- Keeps the grease of a wrist joint's reducer out of the motor behind it.
- Datum: the reducer's rear face, z = 0; the motor lies toward +z.
- Housing: aluminium, with a Ø60.06 bore, open from the reducer's side until the reducer is fitted.
- Stator: Ø60, front face at z = 7.5. Its coils, Ø56.4 outside, reach forward to z = 3.0.
- Shaft: Ø24, turning at up to 3,030 rpm, sealed by a bought lip seal 24 × 32 × 4.
- Rotor hub: Ø36, front face at z = 4.0.
- Inside the reducer, Ø41 is free for 10 mm ahead of z = 0.
- No load but the seal's drag; warm grease.
- 4,500 a year.

Only 3 mm lies between reducer and coils, too little for a 4 mm seal. So the seal's hub reaches forward into the free space inside the reducer, and only a thin web stays in the gap.

The web is 1.2 mm thick, from z = 0.8 to 2.0. That leaves 0.8 mm to the reducer and 1 mm to the coils. The hub is Ø36 outside, with a Ø32 seat for the seal and a lip behind it, open at Ø27 for the shaft.

A skirt 1 mm thick runs back round the coils to the stator's face, which sets the depth when the wall is pressed in. Its Ø60.14 grips the bore by 0.08 mm, so neither screws nor a separate outer seal are needed. It is turned from 6061-T6, which expands like the housing and keeps its grip when warm.

The part in CadQuery (millimetres):

```python
"""Small grease wall, drawn in its place in the joint: the reducer's rear face, the brief's z = 0, lies at z = 36 here."""

import cadquery as cq

EDGE = 0.3
BOND = 0.06
GREASE_GAP = 0.8
GREASE_WEB = 1.2
GREASE_SKIRT = 1
GREASE_GRIP = 0.08
SEAL_W = 4

collar, seal_d = 24, 32
gear_z, gear_h = 8, 28
stator_d, winding = 60, 4.5

seat_z = gear_z + gear_h
stack_z = seat_z + GREASE_GAP + GREASE_WEB + 1 + winding


def grease_wall_section():
    """Shuts the reducer's grease in. Its skirt is pressed into the stator's seat until it meets the stator; its hub holds the shaft seal."""
    r, seal, bore = (stator_d + BOND + GREASE_GRIP) / 2, seal_d / 2, collar / 2 + 1.5
    front = seat_z + GREASE_GAP
    back, nose = front + GREASE_WEB, front - SEAL_W
    return [
        (seal, nose + EDGE), (seal + EDGE, nose),
        (seal + 2 - EDGE, nose), (seal + 2, nose + EDGE),
        (seal + 2, front),
        (r - EDGE, front), (r, front + EDGE),
        (r, stack_z - EDGE), (r - EDGE, stack_z),
        (r - GREASE_SKIRT, stack_z),
        (r - GREASE_SKIRT, back),
        (bore, back),
        (bore, front),
        (seal, front),
    ]


corners = grease_wall_section()

result = cq.Workplane("XZ").polyline(corners).close().revolve(360, (0, 0), (0, 1))
```
